A free-running front wheel on a toy robot turns between two ABS fork beams, and its axle turns with it. Quantity: 10,000 a year.

Measured from the wheel's middle:
- The hub grips the axle over 3.5 mm inside each of its outer faces, at ±9.5 mm. The bore there is 3.98 mm round with two flats 2.98 mm apart.
- The beams are centred at ±19.5 mm, 3 mm thick, with plain 4.2 mm holes. Loose spacers with the same bore fill the gaps.
- Rubber collars hold the stack together by stretch. Their outer faces lie at ±30.25 mm, and their holes are 3.7 mm round with flats 2.7 mm apart.
- The wheel can be pushed with 5 N, in any direction across the axle.
- It runs dry, and children push it in and out by hand.

Running dry in ABS points to acetal, which slides well against it and needs no lubricant. The load allows it. Each beam carries 2.5 N at a lever of 10 mm from the hub's face, so the bending moment is 25 N mm. Across the flats the section modulus is 4.9 mm³, and the stress is about 5 MPa, a small part of what acetal bears.

The section is 4.0 mm round with flats 3.0 mm apart along the full length. That gives 0.02 mm of grip in the hub and 0.2 mm of clearance in the beams, and it keys the collars too. One constant section also means the axle can be threaded through from either end.

It is 65 mm long, so both collars sit fully on it with 2.25 mm to spare at each end. The ends have 0.3 mm chamfers to find the holes. Injection moulding gives flats and chamfers in one step.

The part in CadQuery (millimetres):

```python
"""Front axle."""

import cadquery as cq

LEAD_IN = 0.3
AXLE_D, AXLE_FLATS = 4, 3
FRONT_AXLE_L = 65


def axle_section(more=0.0):
    """Kit axle, 4 mm with two flats."""
    return (
        cq.Sketch()
        .circle((AXLE_D + more) / 2)
        .rect(AXLE_FLATS + more, 2 * AXLE_D, mode="i")
    )


length = FRONT_AXLE_L

rod = (
    cq.Workplane("XY", origin=(0, 0, -length / 2))
    .placeSketch(axle_section())
    .extrude(length)
    .faces("|Z")
    .edges()
    .chamfer(LEAD_IN)
)

result = rod
```
